One robot arm link is a plain aluminium tube, 88.9 mm outside with a 3 mm wall. This part joins its lower end to the shoulder joint.

- Joint: a socket of 104 mm bore, 12 mm deep, in a housing 116 mm outside. Six M4 countersunk screws come in radially, 6 mm below the rim, every 60° from 30°. The part must seat on the rim.
- Tube: square cut, drawn, so its diameter varies a little. It must keep its angle to the joint while it is being joined.
- Three power and data leads pass through the middle.
- Bending: 128 N m with the arm stretched out, 204 N m at the peak.
- Humid greenhouse air.
- Only 20 a year are needed.

Everything about it is round, so it is turned from 6061-T6 bar, and its holes are drilled and tapped in a jig.

A spigot of 103.94 enters the joint. It is 11.6 long, 0.4 short of the socket's floor, so that the flange seats on the rim alone. The six M4 holes go right through its 10.5 mm wall. At 128 N m the worst screw carries 2 × 128 / (6 × 0.052) = 820 N.

The tube is glued in, because welding would soften both parts. It stands on a small ledge in a bore of 89.2, which leaves 0.15 all round for glue and for the tube's tolerance. The bond is 36 long: at 204 N m its shear is 204,000 / (π × 44.45² × 36) = 0.9 MPa. A 3 mm cross pin keeps the angle while the glue sets.

Outside, it tapers from 116 to 92.9. The bore matches the tube's 82.9, so the leads meet no step.

The part in build123d (millimetres):

```python
"""Shoulder flange."""

import math
from types import SimpleNamespace as Sizes
from build123d import *

STOCK_PLAY = 0.3  # where a machined face meets a drawn tube or an extrusion
LEAD_IN = 0.5
SOCKET_WALL = 6
SOCKET_SCREWS = 6
BIG = Sizes(name="Large", d=116, band=12, branch=86, branch_z=-48, root=106, end=-123, slant=22, screw=4, count=8, out_count=16, dowel=(4, 12), lead=37.8, radial=12, floor=52, pin=16,
            gear=Sizes(od=110, flange=9, pcd=102, body=90, deep=27.5, out=21, out_d=76, out_pcd=57, shaft=35, bore=29, in_d=42, in_pcd=35.5, in_z=-33.5, series="25, high torque,", rated=87, peak=204, grams=(1100, 400, 180)),
            motor=Sizes(od=85, stack=23, long=34, gap=63, bore=51, z=-38, shoulder=81, torque=2.4, grams=(300, 170, 210)),
            collar=56, step=28, shaft_bore=18, shaft_screw=35, flat=1, bush=(19, 10), bearing=(25, 37, 7), bearing_name="6805", rear=-70, plate=104, plate_t=7, plate_pcd=94, recess=0.5,
            brake=(70, 20), brake_torque=2.5, brake_screw=25, tube=(15, 15.875, 1.5), posts=(30, 10), seat_screw=16, out_screw=16, plate_screw=16, speed=150,
            pcb=Sizes(piece="Large driver board", d=100, bore=15, pcd=88, tube_plug=(-37, 0), branch_plug=(30.5, -27), wrist_plugs=20, bus_plugs=((-15, 7.5), (37, 8))))
SMALL = Sizes(name="Small", d=88, band=10, branch=75, branch_z=-31, root=81, end=-97, slant=21, screw=3, count=6, out_count=12, dowel=(3, 10), lead=26.3, radial=10, floor=36, pin=10,
              gear=Sizes(od=80, flange=7, pcd=74, body=64, deep=28.5, out=20, out_d=54, out_pcd=40, shaft=24, bore=19, in_d=32, in_pcd=25.5, in_z=-35.5, series="17", rated=24, peak=54, grams=(520, 180, 100)),
              motor=Sizes(od=60, stack=10, long=19, gap=43, bore=33, z=-39, shoulder=57, torque=0.5, grams=(70, 50, 50)),
              collar=38, step=19.5, shaft_bore=13.5, shaft_screw=20, flat=0.6, bush=(14, 8), bearing=(17, 26, 5), bearing_name="6803", rear=-57, plate=77, plate_t=7, plate_pcd=69, recess=2,
              brake=(48, 12), brake_torque=0.5, brake_screw=16, tube=(12, 12.7, 1.2), posts=(20, 8), seat_screw=12, out_screw=12, plate_screw=16, speed=180,
              pcb=Sizes(piece="Driver board", d=77, bore=15, pcd=67, plugs=(-19, 15), bus_plugs=((-27.5, 7.5), (27, -7))))
SPIGOT_RELIEF = 0.4  # a tube's flange seats on the socket's rim, and stays clear of its floor
PILOT = 2.5
BOARD_T = 1.6
RING_T = 2.5
READ_CHIP_H = 0.9
READ_GAP = 0.5
FLANGE_HUB = (12, 9)
for j in (BIG, SMALL):
    j.rim = j.gear.out - PILOT  # where the next link begins
    j.socket = j.d - 2 * SOCKET_WALL
    j.rotor = (j.motor.z + 2, j.motor.z - j.motor.stack - 2)
    j.plate_back = j.rear - j.plate_t
    j.brake_z = j.plate_back + j.recess
    j.board = j.plate_back - j.posts[0]
    j.rings = j.board + READ_CHIP_H + READ_GAP
    j.shaft_end = j.rings + RING_T + 1
    j.ring_screw = j.shaft_end + 2.7
    j.hub = j.rim + j.band + FLANGE_HUB[1]
    j.cap_seat = j.board - BOARD_T - j.posts[1]
CROSS_PIN = (3, 4)  # clocks a flange on its tube while the glue sets: diameter, from the tube's end
UPPER_TUBE = 88.9
ARM_TUBE_WALL = 3
SHOULDER_FLARE = (12, 36)
X, Y, Z = Vector(1, 0, 0), Vector(0, 1, 0), Vector(0, 0, 1)
CUT, BELOW = Mode.SUBTRACT, (Align.CENTER, Align.CENTER, Align.MAX)


def frame(origin=(0, 0, 0), z=Z, x=None):
    return Location(Plane(Vector(origin), x_dir=x, z_dir=z))


def polar(pcd, count, z=0, start=0):
    return [(pcd / 2 * math.cos(a), pcd / 2 * math.sin(a), z) for a in (math.radians(start + 360 * k / count) for k in range(count))]


def rods(d, long, ends, out=Z, mode=Mode.ADD):
    """Cylinders that end at these points and lie behind them."""
    with Locations(*[frame(p, out) for p in ends]):
        Cylinder(d / 2, long, align=BELOW, mode=mode)


def holes(d, deep, mouths, out=Z):
    rods(d, deep, mouths, out, CUT)


def outline(corners):
    """A face through corners (u, v); a third number rounds the corner, or chamfers it if it is negative."""
    edges, ends = [], []
    for k, (u, v, *size) in enumerate(corners):
        at = Vector(u, v)
        a, b = ((Vector(*corners[i % len(corners)][:2]) - at).normalized() for i in (k - 1, k + 1))
        half, size = math.radians(a.get_angle(b)) / 2, size[0] if size else 0
        back = size / math.tan(half) if size > 0 else -size
        ends.append((at + a * back, at + b * back))
        if size > 0:
            edges.append(Edge.make_three_point_arc(ends[-1][0], at + (a + b).normalized() * (size / math.sin(half) - size), ends[-1][1]))
        elif size:
            edges.append(Edge.make_line(*ends[-1]))
    edges += [Edge.make_line(p[1], q[0]) for p, q in zip(ends, ends[1:] + ends[:1]) if (p[1] - q[0]).length > 1e-6]
    return Face(Wire.combine(edges)[0])


def turned(corners, at=Location(), mode=Mode.ADD):
    """Revolves corners (diameter, z) about the z axis of at."""
    revolve(at * (Plane.XZ * outline([(d / 2, *rest) for d, *rest in corners])), Axis(at), mode=mode)


def radials(j, d, at=Location()):
    return [at * frame(p, Vector(p[0], p[1], 0)) for p in polar(d, SOCKET_SCREWS, j.band / 2, 30)]


def spigot_holes(j, at=Location()):
    with Locations(*radials(j, j.socket, at)):
        Cylinder(j.screw / 2, j.radial - 1, align=BELOW, mode=CUT)


def pin_side(j):
    return X if j is BIG else Y


j = BIG
tube = UPPER_TUBE
flare = SHOULDER_FLARE

(straight, long), spigot = flare, j.band - SPIGOT_RELIEF
with BuildPart() as flange:
    turned([(tube - 2 * ARM_TUBE_WALL, -spigot), (j.socket - 0.06, -spigot, -LEAD_IN), (j.socket - 0.06, 0), (j.d, 0), (j.d, straight, 6), (tube + 4, long - 4, 6), (tube + 4, long, -LEAD_IN),
            (tube + STOCK_PLAY, long, -LEAD_IN), (tube + STOCK_PLAY, 0), (tube - 2 * ARM_TUBE_WALL, 0)])
    spigot_holes(j, frame(z=-Z, x=X))
    holes(CROSS_PIN[0], j.d / 2, [pin_side(j) * j.d / 2 + Z * CROSS_PIN[1]], pin_side(j))

result = flange.part
```
